An inertial unit with a built-in compass has to sit square on the curved inside of an underwater vehicle's hull, at the keel. This part gives it a flat to stand on.

The hull's bore is 190 mm. The unit's base must lie 81 mm from the hull axis. Measured from the unit's centre, it has four M3 screws at ±18 mm along the hull and ±27 mm across, which enter by 5 mm, and two 3 mm dowels at ±27 mm across. The unit weighs 120 g and is 63 mm wide over its base.

The full bore begins 38 mm aft of the unit's centre; forward there is space. The hull wall is only 5 mm thick there and holds back the sea, so don't put holes in it. We make 12 vehicles a year.

With no holes allowed in the hull, the pad is bonded in with epoxy. I make it 70 x 70 mm, which gives some 5,000 mm² of bond for a 120 g unit and stays 3 mm clear of the end of the full bore.

One face is flat, and the other is milled to the bore's 95 mm radius, so the adhesive layer stays even. The pad is 14 mm thick in the middle and 7 mm at its sides. At the screws there is 10 mm, so the M3 holes and the reamed dowel holes stay blind and no adhesive gets into them.

The dowels are pressed in, 54 mm apart. They fix the unit's heading, so it returns to the same angle after a swap.

6061-T6 doesn't disturb the compass and moves with the aluminium hull as the temperature changes.

CAD program (OpenSCAD, mm):

```openscad
/*
Inertial seat, drawn upside down: the origin is on the hull axis at the unit's centre, x runs forward and z points to the keel.

UP and PORT below are therefore down and starboard in the vehicle.
*/

$fn = 96;

PITCH = 0.5;  // M3, ISO 261 coarse
PIN_GRIP = 0.02;  // a pressed pin's hole is reamed this much under size
DRILL_POINT = tan(90 - 118 / 2);

BORE_D = 190;  // 5 mm wall for 40 bar, twice the pressure at the rated depth of 200 m
INS_SCREWS = [for (i = [-1, 1], j = [-1, 1]) [i * 18, j * 27]];
INS_DOWELS = [[0, -27], [0, 27]];
INS_SEAT = [70, 70];
INS_SEAT_Z = 81;

eps = 1;  // how far the cutters start outside the seat's face


// A hole as a drill leaves it, with its point; depth is that of the full diameter.
module drill(d, depth) {
    rotate_extrude()
        polygon([
            [0, -eps],
            [d / 2, -eps],
            [d / 2, depth],
            [0, depth + d / 2 * DRILL_POINT]
        ]);
}

// A tapped hole for a screw that enters by engaged.
module tapped(m, pitch, engaged) {
    drill(m - pitch, engaged + 3.4 * pitch);
    translate([0, 0, -eps])
        cylinder(d = m, h = engaged + 1.7 * pitch + eps);
}

// The blank of a seat that lies against the hull's bore.
module seat(length, width, floor_z, d) {
    rotate([90, 0, 90])
        linear_extrude(height = length, center = true)
            intersection() {
                circle(d = d, $fn = 720);
                translate([-width / 2, floor_z])
                    square([width, d / 2 + 1 - floor_z]);
            }
}


difference() {
    seat(INS_SEAT[0], INS_SEAT[1], INS_SEAT_Z, BORE_D);

    for (p = INS_SCREWS)
        translate([p[0], p[1], INS_SEAT_Z])
            tapped(3, PITCH, 5);

    for (p = INS_DOWELS)
        translate([p[0], p[1], INS_SEAT_Z])
            drill(3 - PIN_GRIP, 7);
}
```
